This drawer carries all the fibre of a rack panel. Datum: middle of the floor's lower front edge; y runs back.

- Slides: 13.2 mm each side between walls 427.6 mm apart; M4 at y 40, 115, 190, z 39.5.
- Port plate, 398.2 mm wide: M3 at the sides, y 16, z 67.
- Shelf studs, M3, from below: x ±35, ±105, ±175, y 17.
- Fixed M3 studs: x ±44, y 124 (tray); x ±146, y 104 and 144 (spools, tops at z 66.2).
- Moulding stubs, 4 mm wide, under tray and spools: x 0 and ±146, y 124.
- Rear: PG16 entries at x ±107, z 24; M5 earth stud at x 0, z 24.
- Cable clamps: M4 from below, x ±107, y 201.5 and 214.5, each pulled back with 100 N.
- Shut, it stops on rack ears at y -21, from x ±215 out; screw heads begin at x ±226.55. Lock pin at x ±222, z 39.5.
- Housing: roof z 82.3, rear wall y 257.8.
- 3,000 a year.

The slides fix the width: 427.6 - 2 x 13.2 = 401.2 mm. Floor, sides and rear wall are one piece of 1.2 mm DC01, laser cut, folded and powder coated.

The sides are 81 mm high where they hold the port plate, then fall to 68 mm, which still stands above the spools. At 252 mm deep, the drawer stops 5.8 mm short of the housing's rear wall.

Each side runs forward and turns out into a wing. The wings hide the slides and are the closing stop. They end at x ±226, only 0.55 mm from the screw heads. Both cables pulled at once put 100 N on each, at most 25 mm out: 2,500 N mm over 20 mm³ is 125 MPa, below DC01's 140 MPa. A 7 x 4 mm slot in each takes the lock pin.

Three 8 mm holes in the floor swallow the moulding stubs, so tray and spools sit flat. The wings are bent before the walls.

The part in FreeCAD (millimetres):

```python
"""Drawer."""

import FreeCAD as App
import Part
from FreeCAD import Vector

SIDES = (-1, 1)
sheet = 1.2
bend_r = 1.2
corner_r = 3
relief, corner_gap = 3, 0.5  # where two bends meet
M2, M3, M4, M5 = 2, 3, 4, 5
clear_d = {M2: 2.3, M3: 4, M4: 5}  # wide enough to set folded and coated pieces
height = 88
width = 430
recess = 21
slide_t = 12.7
slide_tab = 0.5  # their sprung mounting tabs suit a side space of 12.7 to 13.5
inner_screw_y = (40, 115, 190)
drawer_w, drawer_h, drawer_z = width - 2 * (sheet + slide_t + slide_tab), 81, 4.5
inside_w, mid_z = drawer_w - 2 * sheet, height / 2 - drawer_z
wing_span, wing_h, lock_slot, lock_slot_x = 452, 83.5, (7, 4), 220
drawer_d, side_h = 252, 68  # the walls stand above the spools
plate_flange = 35
plate_screw_y = 16
plate_screw_z = 67
shelf_stud_x, shelf_stud_y = (35, 105, 175), 17
sprue_hole = 8
gland_x = 107
gland_z = 24
gland_hole = 23
bar_y = 208
bar_pitch = 13
tray_y = 124
tray_l = 180
tray_r = 46
tray_end = tray_l / 2 - tray_r
spool_x, spool_pitch = 146, 40

plate_screws = [(plate_screw_y, plate_screw_z)]
inner_screws = [(y, mid_z) for y in inner_screw_y]
shelf_studs = [(s * x, shelf_stud_y) for s in SIDES for x in shelf_stud_x]
floor_studs = [(s * tray_end, tray_y) for s in SIDES] + [(s * spool_x, tray_y + e * spool_pitch / 2) for s in SIDES for e in SIDES]
sprue_stubs = [(x, tray_y) for x in (-spool_x, 0, spool_x)]
glands = [(s * gland_x, gland_z) for s in SIDES]
anchor_screws = [(s * gland_x, bar_y + e * bar_pitch / 2) for s in SIDES for e in SIDES]
drawer_earth = [(0, gland_z)]


def fillet_at(shape, radius, points):
    """Round the edges that have their middles at the points."""
    edges = [e for e in shape.Edges if any((e.CenterOfMass - p).Length < 0.01 for p in points)]
    return shape.makeFillet(radius, edges)


def round_block(length, breadth, high, z, radius):
    """A block standing at z, centred in x and y, with its lower edges rounded."""
    block = Part.makeBox(length, breadth, high, Vector(-length / 2, -breadth / 2, z))
    middles = [Vector(s * length / 2, 0, z) for s in SIDES] + [Vector(0, s * breadth / 2, z) for s in SIDES]
    return fillet_at(block, radius, middles)


def pan(length, breadth, high, thick=sheet):
    """A sheet with four sides folded up; the corners are relieved and left open."""
    notch, slit = 2 * (relief + thick - sheet), 2 * (thick + corner_gap)
    body = round_block(length, breadth, high, 0, bend_r + thick)
    body = body.cut(round_block(length - 2 * thick, breadth - 2 * thick, high - thick, thick, bend_r))
    for x in (-length / 2, length / 2):
        for y in (-breadth / 2, breadth / 2):
            for side, tall in ((notch, notch), (slit, 2 * high)):
                corner = Vector(x - side / 2, y - side / 2, -tall / 2)
                body = body.cut(Part.makeBox(side, side, tall, corner))
    return body


def angle(flange, leg, length, thick):
    """A sheet bent once about z: a flange with round corners along x, a leg along y."""
    outline = [(0, 0), (flange, 0), (flange, thick), (thick, thick), (thick, leg), (0, leg), (0, 0)]
    wire = Part.makePolygon([Vector(x, y, -length / 2) for x, y in outline])
    body = Part.Face(wire).extrude(Vector(0, 0, length))
    body = fillet_at(body, bend_r, [Vector(thick, thick, 0)])
    body = fillet_at(body, bend_r + thick, [Vector(0, 0, 0)])
    return fillet_at(body, corner_r, [Vector(flange, thick / 2, s * length / 2) for s in SIDES])


# the sides fall away behind the plate
slope_end = plate_flange + drawer_h - side_h
outline = [(0, 0), (drawer_d, 0), (drawer_d, side_h), (slope_end, side_h),
           (plate_flange, drawer_h), (0, drawer_h), (0, 0)]
wire = Part.makePolygon([Vector(-drawer_w, y, z) for y, z in outline])
side_profile = Part.Face(wire).extrude(Vector(2 * drawer_w, 0, 0))
side_profile = fillet_at(side_profile, corner_r, [Vector(0, slope_end, side_h), Vector(0, plate_flange, drawer_h)])

# they hide the slides and close on the ears
wing = angle((wing_span - inside_w) / 2, recess + sheet, wing_h, sheet)
wing.translate(Vector(inside_w / 2, -recess - sheet, drawer_h - wing_h / 2))
wing = wing.cut(Part.makeBox(drawer_w, relief, 2 * relief, Vector(-drawer_w / 2, -relief / 2, -relief)))  # relief at the floor's bend

slot_l, slot_d = lock_slot
slot_r, slot_x = slot_d / 2, (slot_l - slot_d) / 2
slot = Part.Wire([
    Part.LineSegment(Vector(-slot_x, 0, slot_r), Vector(slot_x, 0, slot_r)).toShape(),
    Part.Arc(Vector(slot_x, 0, slot_r), Vector(slot_x + slot_r, 0, 0), Vector(slot_x, 0, -slot_r)).toShape(),
    Part.LineSegment(Vector(slot_x, 0, -slot_r), Vector(-slot_x, 0, -slot_r)).toShape(),
    Part.Arc(Vector(-slot_x, 0, -slot_r), Vector(-slot_x - slot_r, 0, 0), Vector(-slot_x, 0, slot_r)).toShape(),
])
slot.translate(Vector(lock_slot_x, -recess, mid_z))
wing = wing.cut(Part.Face(slot).extrude(Vector(0, -sheet, 0)))

part = pan(drawer_w, 2 * drawer_d, drawer_h).common(side_profile)
part = part.fuse(wing).fuse(wing.mirror(Vector(0, 0, 0), Vector(1, 0, 0))).removeSplitter()

holes = []
for places, d in ((plate_screws, clear_d[M3]), (inner_screws, clear_d[M4])):
    for y, z in places:
        holes.append(Part.makeCylinder(d / 2, 2 * drawer_w, Vector(-drawer_w, y, z), Vector(1, 0, 0)))

for places, d in ((shelf_studs, clear_d[M3]), (floor_studs, M3), (sprue_stubs, sprue_hole), (anchor_screws, clear_d[M4])):
    for x, y in places:
        holes.append(Part.makeCylinder(d / 2, sheet, Vector(x, y, 0)))

for places, d in ((glands, gland_hole), (drawer_earth, M5)):
    for x, z in places:
        holes.append(Part.makeCylinder(d / 2, sheet, Vector(x, drawer_d, z), Vector(0, -1, 0)))

result = part.cut(holes).removeSplitter()
Part.show(result)
```
